Sliced meat waits in a heated pan, and two equal lids side by side cover it. They lie in a recess 607 mm wide, 225 mm from front to back and 1.2 mm deep, and should finish flush with the tray around it. Measured from the recess's back edge, the pan's mouth starts at 14.5 mm and ends at 207.5 mm; it is 580 mm wide and centred. The flat rim around the mouth supports the lids. Staff lift either lid with one finger many times an hour, from the outer end near the back, and wash both every night. Steam, salt and fat are always present. We need 400 a year, two for each machine, and would like a single part for both sides.

A flat plate does this job, and a flat plate can be turned over. That makes the left and right lids the same part, though the finger hole sits off centre.

The lid is 1.2 mm stainless 304, so it lies flush in the recess. It measures 302.4 x 224 mm. Two of them leave 2.2 mm in the width and 1 mm from front to back, enough to drop in without aiming. Front and back edges rest on the flat of the pan's rim by about 12 mm or more, so the lid bridges the 193 mm mouth and needs no support where the two meet.

The finger hole is a round-ended slot, 40 x 20 mm, centred 28 mm from the back edge and about 37 mm from the outer end. There it lies over the open mouth, so a fingertip can reach under the plate. Corners have a 2 mm radius. Laser cutting gives the shape, but leaves edges that can cut a finger. The outline and the slot are therefore deburred and their edges broken by about 0.2 mm, on both faces, since either may lie on top. With no folds, there is nowhere for fat to collect.

The part in build123d (millimetres):

```python
"""Pan lid, drawn as the right one: its outer end is at +x, its back at +y.
x = 0 is its middle and z = 0 its underside; y = 0 lies 157.5 behind the recess's back edge."""

from build123d import *

RIGHT = (1, 0, 0)
BACK = (0, 1, 0)
UP = (0, 0, 1)
THIN = 1.2
LID_X, LID_Y, FINGER_SLOT = 303, (-382, -158), (266, -186)


def facing(at, way, across=None):
    """A place whose z points along way."""
    way = Vector(way).normalized()
    across = Vector(across or (BACK if abs(way.X) > 0.99 else RIGHT))
    return Plane(at, across - way * across.dot(way), way).location


def about(centre, width):
    return centre - width / 2, centre + width / 2


def slots(width, length, points, way, along, depth):
    """Round-ended slots; length is from centre to centre."""
    with BuildSketch(*[Plane(facing(p, way, along)) for p in points]) as sketch:
        SlotCenterToCenter(length, width)
    extrude(sketch.sketch, depth, mode=Mode.SUBTRACT)


def outline(corners):
    """A flat face through corners (x, y, z); a fourth number rounds that corner."""
    face = Face(Wire.make_polygon([c[:3] for c in corners]))
    for c in corners:
        if len(c) > 3:
            face = face.fillet_2d(c[3], [face.vertices().sort_by_distance(c[:3])[0]])
    return face


def at_z(z, corners):
    return [(c[0], c[1], z, *c[2:]) for c in corners]


def oblong(a, b, *radius):
    return [(a[0], b[0], *radius), (a[1], b[0], *radius), (a[1], b[1], *radius), (a[0], b[1], *radius)]


def prism(corners, way, depth, mode=Mode.ADD):
    extrude(outline(corners), depth, dir=way, mode=mode)


with BuildPart() as p:
    prism(at_z(0, oblong(about(0, LID_X - 0.6), LID_Y, 2)), UP, THIN)
    slots(20, 20, [(FINGER_SLOT[0] - LID_X / 2, FINGER_SLOT[1], 0)], UP, RIGHT, THIN)

result = p.part
```
